Lower leg and bare foot of a mannequin that walks hanging in the air, left side. The surface is mirror-bright and seamless from knee to toe.

Measure from the knee pivot. The sole is 510 mm below it, and the foot takes a man's shoe with 270 mm of inside length, 0.5 kg. On top sits a steel knee bracket. Its underside is 16 mm from the pivot, and a 3 mm plate lies between it and the leg. The leg's mounting plane is therefore 19 mm from the pivot, and slopes down to the back at 28°. Along that plane, four M5 screws stand at 40 mm forward and 44 mm back, 13 mm to either side. They clamp the leg between this outer steel plate, 116 x 84 x 3 mm, and an inner one, 110 x 79 x 4 mm, both centred 4 mm back and 3 mm outward. The inner plate has to get inside somehow.

While a shoe is put on, the foot may be pushed sideways with 100 N, 480 mm below the pivot. Shop air can be damp. Yearly need: 200.

Shin and foot are one closed hollow form with no room for a seam, which points to rotational moulding. PA6 with a 3 mm wall is tough enough for shoes being forced on. The moulding is slotted and drilled on a router, dressed, primed and mirror coated.

The walls have an easy life. At the calf, 100 N x 350 mm over about 28,000 mm³ is 1.2 MPa. The top is the critical place, with 100 x 461 = 46 N m going into a flat nylon face. I therefore make that face large and flat, in the 28° plane, so the two steel plates can clamp it out towards the walls. A 4 mm blend softens its edge.

The inner plate goes in edge first through a slot of 14 x 81 mm, just longer than the plate's 79 mm width. The outer plate then covers the slot.

The four screw holes are 6.6 mm for M5, because nylon swells in damp air and the steel plates don't. The foot is about 245 mm long, so it slides into the shoe.

The model, in CadQuery:

```python
"""Left shin."""

import math
import cadquery as cq

CLEAR = {3: 3.4, 4: 4.5, 5: 5.5, 6: 6.6, 8: 9, 10: 11}
SHIN_SLOPE, SHIN_DROP = 28, 19  # the shin's top face leans back, and lies this far under the knee pivot
SHIN_SCREWS, SHIN_MIDDLE = [(x, k * 13) for x in (-40, 44) for k in (-1, 1)], (4, 3)
SHIN_SLOT = (14, 81, 3)
WALL = 3
SHIN = [
    (-44, 27, 30, -13, -28, 34, 2.3, 2.3, 0.5),
    (-60, 15, 46, -42, -42, 47, 2.3, 2.3, 0.5),  # knee
    (-65, -10, 53, -64, -47, 54, 2.2, 2.2, 0.5),
    (-62, -60, 59, -98, -52, 56, 2, 2.2, 0.52),
    (-58, -130, 57, -148, -55, 52, 1.9, 2.2, 0.54),  # calf
    (-54, -200, 45, -205, -53, 45, 1.9, 2.1, 0.52),
    (-50, -280, 33, -280, -49, 33, 1.9, 2, 0.5),
    (-47, -350, 27, -350, -44, 22, 2, 2, 0.5),
    (-47, -397, 28, -409, -44, 16, 2, 1.9, 0.48),  # ankle
    (-54, -423, 35, -454, -47, 14, 2, 2, 0.48),
    (-64, -437, 43, -488, -51, 14, 2, 2.3, 0.52),
    (-73, -444, 29, -509, -54, 13, 2, 2.7, 0.58),  # heel
    (-84, -451, -22, -510, -56, 15, 2, 3, 0.64),
    (-103, -459, -79, -507, -58, 19, 2, 3, 0.66),
    (-136, -469, -129, -507, -62, 24, 2.1, 3, 0.62),  # ball of the foot
    (-169, -476, -166, -505, -60, 18, 2.3, 2.8, 0.55),
    (-190, -478, -189, -504, -53, 1, 2.3, 2.4, 0.5),
    (-199, -482, -199, -500, -42, -14, 2, 2, 0.5),
    (-202, -488, -202, -494, -33, -25, 2, 2, 0.5),  # toe
]
SHIN_RIM = 4  # blend round its top face
SHIN_MUSCLES = [
    ("-y", 18, -110, 16, -175, 30, 4), ("+y", 18, -100, 14, -150, 30, 3), ("-y", -26, -90, -16, -300, 15, -1.5),  # calf and shin bone
    ("-y", -12, -424, -12, -430, 16, 4), ("+y", -4, -432, -4, -440, 15, 4), ("-y", -40, -499, -85, -497, 20, -3),  # ankle bones and arch
]


def running(steps):
    """The running total of the steps, from 0."""
    totals = [0]
    for step in steps:
        totals.append(totals[-1] + step)
    return totals


def eased(rows, count, columns):
    """count rows at even steps on fair curves through the given ones; the first columns set the step."""
    steps = [math.dist(a[:columns], b[:columns]) ** 0.75 for a, b in zip(rows, rows[1:])]
    rates = [[(v - u) / h for u, v in zip(a, b)] for a, b, h in zip(rows, rows[1:], steps)]
    slopes = [rates[0], *([(p * k + q * h) / (h + k) for p, q in zip(a, b)] for a, b, h, k in zip(rates, rates[1:], steps, steps[1:])), rates[-1]]
    ends, out = running(steps), []
    for i in range(count):
        s = i * ends[-1] / (count - 1)
        k = min(sum(end <= s for end in ends), len(steps)) - 1
        t, h = (s - ends[k]) / steps[k], steps[k]
        out.append([(1 + 2 * t) * (1 - t) ** 2 * a + t * (1 - t) ** 2 * h * p + t * t * (3 - 2 * t) * b + t * t * (t - 1) * h * q for a, b, p, q in zip(rows[k], rows[k + 1], slopes[k], slopes[k + 1])])
    return out


def outline(row, count):
    """count points at even steps round one section, from its back round by +y."""
    front_x, front_z, back_x, back_z, y0, y1, front_n, back_n, widest = row
    fine = []
    for k in range(241):
        c, s = math.cos(k * math.pi / 120), math.sin(k * math.pi / 120)
        n = back_n if c > 0 else front_n
        r = (abs(c) ** n + abs(s) ** n) ** (-1 / n)
        u = widest + r * c * (1 - widest if c > 0 else widest)
        fine.append((front_x + (back_x - front_x) * u, (y0 + y1 + (y1 - y0) * r * s) / 2, front_z + (back_z - front_z) * u))
    run = running(math.dist(a, b) for a, b in zip(fine, fine[1:]))
    points = []
    for k in range(count):
        s = run[-1] * k / count
        i = sum(end <= s for end in run) - 1
        t = (s - run[i]) / (run[i + 1] - run[i])
        points.append(cq.Vector(*(a + (b - a) * t for a, b in zip(fine[i], fine[i + 1]))))
    return points


def normals(net):
    """The outward direction at each point of a net of sections."""
    last, count = len(net) - 1, len(net[0])
    ways = [[(ring[(k + 1) % count] - ring[k - 1]).cross(net[min(i + 1, last)][k] - net[max(i - 1, 0)][k]).normalized() for k in range(count)] for i, ring in enumerate(net)]
    mid = last // 2
    outward = 1 if ways[mid][0].dot(net[mid][0] - net[mid][count // 2]) > 0 else -1
    return [[way * outward for way in ring] for ring in ways]


def swelling(point, way, muscles):
    """How far the muscles lift the skin at this point."""
    lift = 0
    for side, u0, z0, u1, z1, width, height in muscles:
        facing, u = {"front": (-way.x, point.y), "back": (way.x, point.y), "+y": (way.y, point.x), "-y": (-way.y, point.x)}[side]
        if facing > 0:
            t = min(max(((u - u0) * (u1 - u0) + (point.z - z0) * (z1 - z0)) / ((u1 - u0) ** 2 + (z1 - z0) ** 2), 0), 1)
            lift += height * math.tanh(2.5 * facing) ** 2 * math.exp(-(math.dist((u, point.z), (u0 + t * (u1 - u0), z0 + t * (z1 - z0))) / width) ** 2)
    return lift


def sections(rows, muscles, along, around, wall=0):
    """The sculpted skin as rings of points, or with wall the room inside it."""
    plain = [outline(row, around) for row in eased(rows, along, 6)]
    net = [[p + way * swelling(p, way, muscles) for p, way in zip(*pair)] for pair in zip(plain, normals(plain))]
    if wall:
        net = [[p - way * wall for p, way in zip(*pair)] for pair in zip(net, normals(net))]
    for end in (0, -1):  # the two end sections stay flat
        shift = sum((p - q for p, q in zip(net[end], plain[end])), cq.Vector()) * (1 / around)
        square = (plain[end][0] - plain[end][around // 2]).cross(cq.Vector(0, 1, 0)).normalized()
        net[end] = [p - square * (p - q - shift).dot(square) for p, q in zip(net[end], plain[end])]
    return net


def closed_curve(ring, start=0):
    """Two splines that run into each other, through a ring of points."""
    n, half, edges = len(ring), len(ring) // 2, []
    for pace, first in ((1, start), (2, start + half)):
        ways = [((ring[(k + 1) % n] - ring[(k - 1) % n]) * 8 - ring[(k + 2) % n] + ring[(k - 2) % n]) * (1 / (12 * pace)) for k in (first, first + half)]
        edges.append(cq.Edge.makeSpline([ring[(first + k) % n] for k in range(half + 1)], tangents=ways, parameters=[k * pace for k in range(half + 1)], scale=False))
    return cq.Wire.assembleEdges(edges)


def skin(rows, muscles, along, around, wall=0, seam=3):
    """The loft through the sections; its two faces meet seam eighths round from the back."""
    return cq.Solid.makeLoft([closed_curve(ring, seam * around // 8) for ring in sections(rows, muscles, along, around, wall)])


def shin_top(depth):
    """A workplane along the shin's top face, this far under the knee pivot."""
    c, s = math.cos(math.radians(SHIN_SLOPE)), math.sin(math.radians(SHIN_SLOPE))
    return cq.Workplane(cq.Plane(origin=(-depth * s, 0, -depth * c), xDir=(c, 0, -s), normal=(s, 0, c)))


def shin_body(wall=0):
    return (
        cq.Workplane(obj=skin(SHIN, SHIN_MUSCLES, 68, 32, wall))
        .cut(shin_top(SHIN_DROP + wall).box(200, 200, 60, centered=(True, True, False)))
        .faces("%PLANE")
        .faces(">Z")
        .edges()
        .fillet(SHIN_RIM - wall)
    )


def make_right_shin():
    width, length, corner = SHIN_SLOT
    openings = (
        cq.Sketch()
        .push([SHIN_MIDDLE])
        .rect(width, length)
        .reset()
        .vertices()
        .fillet(corner)
        .reset()
        .push(SHIN_SCREWS)
        .circle(CLEAR[6] / 2)  # wide, since the nylon swells
        .reset()
    )
    return (
        shin_body()
        .cut(shin_body(WALL))
        .cut(shin_top(SHIN_DROP).placeSketch(openings).extrude(WALL + 1, both=True))
    )


result = make_right_shin().mirror("XZ")
```
